Design the small bracket that carries the pivot of a mower's rotor clutch lever.

It stands on the handlebar's 3 mm tray of S235 and is welded to it. The lever passes down through a slot in the tray, 12 wide and centred on the lever's thickness, from 25.5 behind the pivot to 37 ahead of it. The pivot axis is 25.5 above the tray's surface and parallel to it. The lever is 8 thick and turns on a 9 mm long bush of 16 diameter. An M10 bolt passes through the bush and must clamp it against your part. There is no room for a nut behind, and the bolt goes in from the lever's side.

The knob is 134 above the pivot. A hand may push it with 130 N in any direction, sideways included. In normal use the clutch cable adds 275 N at the pivot. Rain and engine shake; 400 a year.

With no nut possible, the bracket itself holds the thread. That asks for thick plate: 8 mm S235 gives M10 more than five turns. It is laser-cut, then drilled and tapped, because a cut hole edge is too hard and rough for a good thread.

In line with the lever, hand and cable together load the pivot with about 405 N, which is trifling on a plate standing on edge. The sideways push governs. 130 N acts 134 + 25.5 above the tray, so the foot sees 20.7 N m across its 8 mm thickness. The foot is therefore 44 long: 44 × 8² / 6 = 469 mm³, or 44 MPa.

From the plate alone, the tray under it would not bear that moment. The lever's slot runs along the whole foot and 1.5 in under it, so there is sheet on one side only: 44 × 3² / 6 = 66 mm³, or 314 MPa, where S235 yields at 235. So a rib of the same plate stands on the side away from the lever, 8 thick, 40 long and 15 high, welded to the tray and square to the plate's back, below the hole. Tap and bolt pass 5.5 above it. At its root the rib has 8 × 15² / 6 = 300 mm³, or 69 MPa. The moment then reaches the sheet as about 520 N up and down, 40 apart. Under the rib's end, on a patch 4 in radius, that gives 3 × 520 / (2π × 3²) × (1.3 ln(40 / 4) + 1) = 110 MPa; at the slot the foot spreads the same force over 44.

Above the foot the sides taper to a rounded top, 14 above the axis. That leaves 9 of metal over the hole, and the flat face round it is wide enough for the 16 mm bush to seat on.

The model, in CadQuery:

```python
"""Lever lug. The origin lies on the pivot axis; y points up from the tray, whose surface is at y = -25.5, and z toward the lever."""

import cadquery as cq

ORIGIN = (0, 0)
THICK = 8
BAR_D = 25
LEVER_PIVOT = (-690, 13)
RIB_L, RIB_H = 40, 15  # behind the plate; takes the sideways push into the tray

plate = (
    cq.Workplane("XY")
    .polyline([(-22, -BAR_D / 2 - LEVER_PIVOT[1]), (22, -BAR_D / 2 - LEVER_PIVOT[1]), (12, 14), (-12, 14)])
    .close()
    .pushPoints([ORIGIN])
    .circle(10 / 2)
    .extrude(THICK)
    .edges("|Z")
    .edges(">Y")
    .fillet(10)
)

rib = (
    cq.Workplane("XY")
    .box(THICK, RIB_H, RIB_L, centered=(True, False, False))
    .translate((0, -BAR_D / 2 - LEVER_PIVOT[1], -RIB_L))
)

result = plate.union(rib)
```
